This closes one end of a twin-cylinder air actuator, lets in the drive air and carries the two end stops. Positions are (y, z) from the centre of the housing's end face, which is 34 × 62 mm with 3 mm corner chamfers.

- Cylinders, 22 mm bore: (0, ±16.5). An M8 × 1 stop screw sits on each axis, with a 13 mm sealing washer and a lock nut outside.
- Air galleries, 3 mm: (13.5, 20) and (−13.5, −20). Each joins the nearer cylinder.
- Two M5 hose fittings, one for each cylinder.
- Tapped M4 holes: (±12.5, ±26).
- 3 mm dowels, standing 3.5 mm out of the housing: (4, −1) and (−4, 1).

A 0.4 mm gasket lies between. Air reaches 8 bar, and a stop takes 608 N. Nothing but stops, their washers and nuts, and fittings may stand out of the outer face. We build 1,500 a year.

I mill this from 6061-T6 flat bar, from both faces, and anodise it. The outline follows the housing. A thickness of 12 mm leaves 11.3 mm of M8 × 1 thread for each stop below its washer seat, ample for 608 N in aluminium.

The M5 ports go at (±11, 0), between the cylinders, with 9 mm spot faces. A 2.7 mm hole leads from each to the inner face. There, open channels 3 mm wide and 2 mm deep run to the cylinder, and others join the cylinder to its gallery. The gasket seals round them, so no cross-drilling or plug is needed.

The M4 heads are sunk 5 mm to keep the outer face clear. That leaves only 0.8 mm of wall beside each head, which I accept because the screw pulls on the floor of the recess. Each stop's washer sits in a recess of 13.4 mm, 0.7 mm deep, which centres it. The dowel sockets are 3.1 mm, an easy fit.

The part in CadQuery (millimetres):

```python
"""Port cover. Carries the two drive ports and the stop screws. Its inner face is x = 0."""

from math import atan2, degrees, dist, radians, tan
import cadquery as cq

DRILL_POINT = 140
LEAD_IN = 0.3
HEIGHT = 34
EDGE_CHAMFER = 3
WIDTH = 62
BORE_Z = 16.5
BORES = [(0, BORE_Z), (0, -BORE_Z)]
PORT_COVER_T = 12
COVER_SCREWS = [(y, z) for y in (12.5, -12.5) for z in (26, -26)]
COVER_HOLE_D, COVER_SINK_D, COVER_SINK_DEPTH = 4.5, 7.4, 5  # the port cover's sunk screws
DOWELS = [(4, -1), (-4, 1)]
DOWEL_D = 3
DOWEL_SOCKET = dict(d=DOWEL_D + 0.1, depth=4, chamfer=LEAD_IN)
AIR_D = 2.7
GALLERY_Y = 13.5
GALLERY_IN_Z = 20
DRIVE_PORT_Y, DRIVE_SPOT_D, DRIVE_SPOT_DEPTH = 11, 9, 0.5
DRIVE_PORT = dict(d=4.2, depth=7.5, thread=5, thread_depth=6, chamfer=LEAD_IN)  # M5 port
CHANNEL_W, CHANNEL_DEPTH = 3, 2
PORT_CHANNELS = [((DRIVE_PORT_Y, 0), (6, 10.5)), ((GALLERY_Y, GALLERY_IN_Z), (8.5, 18.5))]
STOP_STUD_D, STOP_STUD_WASHER_D = 8, 13
WASHER_PLAY, WASHER_SEAT_DEPTH = 0.4, 0.7


def point_length(d, point=DRILL_POINT):
    return d / 2 / tan(radians(point / 2))


def both_lines(y, z):
    """A place of air line A, and that of line B."""
    return [(y, z), (-y, -z)]


def drill(part, x, places, out, d, depth, thread=0, thread_depth=0, chamfer=0):
    """Cuts a drilling into the part at (y, z) places of a face at x that looks along X."""
    mouth = thread or d
    profile = [(0, 0), (mouth + 2 * chamfer, 0)]
    if chamfer:
        profile += [(mouth, -chamfer)]
    if thread:
        profile += [(thread, -thread_depth), (d, -thread_depth)]
    profile += [(d, -depth), (0, -depth - point_length(d))]
    tool = (
        cq.Workplane("XY")
        .polyline([(out * h, diameter / 2) for diameter, h in profile])
        .close()
        .revolve(360, (0, 0, 0), (1, 0, 0))
    )
    for y, z in places:
        part = part.cut(tool.translate((x, y, z)))
    return part


def channel_ends(channels):
    return [ends for start, end in channels for ends in zip(both_lines(*start), both_lines(*end))]


def cut_channels(part, channels):
    """Cuts the air channels into a cover's inner face, for both lines."""
    for a, b in channel_ends(channels):
        channel = (
            cq.Workplane("YZ")
            .center((a[0] + b[0]) / 2, (a[1] + b[1]) / 2)
            .slot2D(dist(a, b) + CHANNEL_W, CHANNEL_W, degrees(atan2(b[1] - a[1], b[0] - a[0])))
            .extrude(CHANNEL_DEPTH)
        )
        part = part.cut(channel)
    return part


ports = both_lines(DRIVE_PORT_Y, 0)

cover = (
    cq.Workplane("YZ")
    .rect(HEIGHT, WIDTH)
    .extrude(PORT_COVER_T)
    .edges("|X")
    .chamfer(EDGE_CHAMFER)
    .faces(">X")
    .workplane(origin=(0, 0, 0))
    .tag("outer")
    # washer seats and threads of the stop screws
    .pushPoints(BORES)
    .circle((STOP_STUD_WASHER_D + WASHER_PLAY) / 2)
    .cutBlind(-WASHER_SEAT_DEPTH)
    .faces(">X")
    .edges("%CIRCLE")
    .chamfer(LEAD_IN)
    .workplaneFromTagged("outer")
    .pushPoints(BORES)
    .hole(STOP_STUD_D)
    # cover screws
    .workplaneFromTagged("outer")
    .pushPoints(COVER_SCREWS)
    .cboreHole(COVER_HOLE_D, COVER_SINK_D, COVER_SINK_DEPTH)
    # drive ports
    .workplaneFromTagged("outer")
    .pushPoints(ports)
    .cboreHole(AIR_D, DRIVE_SPOT_D, DRIVE_SPOT_DEPTH)
)
cover = drill(cover, PORT_COVER_T - DRIVE_SPOT_DEPTH, ports, 1, **DRIVE_PORT)
cover = drill(cover, 0, DOWELS, -1, **DOWEL_SOCKET)
cover = cut_channels(cover, PORT_CHANNELS)

result = cover
```
